Three parallel steel legs, each 50 mm thick and 277 mm apart between centres, carry the frame of a radiotherapy machine; we need the piece that ties their sloping edges together and closes the pedestal into a box. The edges rise at 44° and are 444 mm long, and the outer faces of the outer legs are 604 mm apart. The machine's 2.7 t head hangs about 100 mm to one side of the middle leg, which racks the legs with 2.6 kN·m. A 4 mm cable must pass through, between two legs and in the upper half. It stands indoors under a sheet cover. Twelve a year.

The piece has to stop three upright plates from leaning over together, so it is a flat shear plate welded along all three edges. Once both outer legs stand, the middle leg's seam is out of reach. So the plate is welded to the middle leg first, from the open sides; the outer legs are then set in and welded to it from outside. There the plate lies flush and leaves no corner for a fillet, so its two side edges are ground to a 10 mm bevel where they meet the legs.

It is 438 × 604 mm: flush with the outer legs, and 6 mm shorter than the edges. Between the outer legs' centres, 554 mm apart, the racking moment is 2.6 / 0.554 = 4.7 kN each way. That is very little for welds over 400 mm long. Stiffness sets the thickness, and 50 mm S355 is the plate the legs are cut from.

Plasma cuts the outline and the holes in one go, and nothing needs machining. There are two 70 mm holes, one in each bay, 328 mm up from the foot. One takes the cable. They lie midway between legs, clear of the welds. The plate is painted with the frame, after welding.

CAD program (build123d, mm):

```python
"""Leg web."""

from functools import cache
from build123d import *

PLATE = 50
FRAME_X = 403
MIDDLE_X = 151


def both(spots):
    """The spots and their mirror images in the first axis."""
    return [(x, side * y) for side in (1, -1) for x, y in spots]


def span(x0, x1, y0, y1, radius=0, mode=Mode.ADD):
    """A rectangle between its edges."""
    with Locations(((x0 + x1) / 2, (y0 + y1) / 2)):
        if radius:
            RectangleRounded(abs(x1 - x0), abs(y1 - y0), radius, mode=mode)
        else:
            Rectangle(abs(x1 - x0), abs(y1 - y0), mode=mode)


def windows(spots, d):
    with Locations(*spots):
        Circle(d / 2, mode=Mode.SUBTRACT)


OUTER_SHELL_W = MIDDLE_X + FRAME_X - PLATE
LEG_W = OUTER_SHELL_W + 2 * PLATE
LEG_WEB_FROM, LEG_WEB_TO, LEG_WEB_HOLE = 32, 470, (360, 140)


@cache
def make_leg_web():
    """Closes the pedestal's box over the three legs. x runs up the slope, and the plate's foot is at x = 32."""
    with BuildPart() as web:
        with BuildSketch():
            span(LEG_WEB_FROM, LEG_WEB_TO, -LEG_W / 2, LEG_W / 2)
            windows(both([LEG_WEB_HOLE]), 70)
        extrude(amount=PLATE)
    return web.part


result = make_leg_web()
```
